- A service prop swings on this post by hand, to block a raised scissor table.
- Datum: the top of the 5 mm base leg on which it stands, at a 10.2 mm hole.
- Prop: a 15 mm plate with a 13 mm hole, whose middle should lie about 35 mm up, level with the roller axle that it blocks.
- On the prop lie a disc spring, 1.8 mm high as fitted, and an M12 x 30 bolt. The spring presses with 2 kN, so that friction holds the prop where it is set.
- The table's push goes from the prop into the end wall, not into this part.
- Room round the axis: end wall at 22 mm, shut roller at 20 mm.
- Outdoors; 120 a year.

The post only has to hold a height and a thread, since the table's push bypasses it. Plain S235, turned from 25 mm bar, is enough, and it welds well.

A height of 27 puts the 15 mm prop's middle at 34.5, level with the axle. The 22 mm diameter gives the prop a shoulder round its 13 mm hole. It also leaves 9 mm to the shut roller and 11 mm to the wall, where the weld has to go.

Below, a spigot 10 mm in diameter and 4 long drops into the base's hole, so the post locates itself for welding and doesn't stick out underneath. The M12 thread is 17 deep, and the bolt uses about 13 of that.

The part in OpenSCAD (millimetres):

```openscad
// Prop pin.

$fn = 96;

PITCH = 1.75;  // M12
CORE = 10.2;
PROP_LIFT = 27;

pin_d = 22;
spigot_d = 10;
spigot_h = 4;
edge = 0.5;
eps = 0.01;


// The section of a turned piece, with its outer end corners chamfered.
module half_section() {
    polygon([
        [0, -spigot_h],
        [spigot_d / 2 - edge, -spigot_h],
        [spigot_d / 2, -spigot_h + edge],
        [spigot_d / 2, 0],
        [pin_d / 2, 0],
        [pin_d / 2, PROP_LIFT - edge],
        [pin_d / 2 - edge, PROP_LIFT],
        [0, PROP_LIFT]
    ]);
}


module hole(d, depth) {
    translate([0, 0, -depth])
        cylinder(d = d, h = depth + eps);
}


// Blind tapped hole, drilled three pitches deeper than its thread.
module tapped(d, depth) {
    hole(d, depth);
    hole(CORE, depth + 3 * PITCH);
}


module pin() {
    difference() {
        rotate_extrude() half_section();
        translate([0, 0, PROP_LIFT]) tapped(12, 17);
    }
}

pin();
```
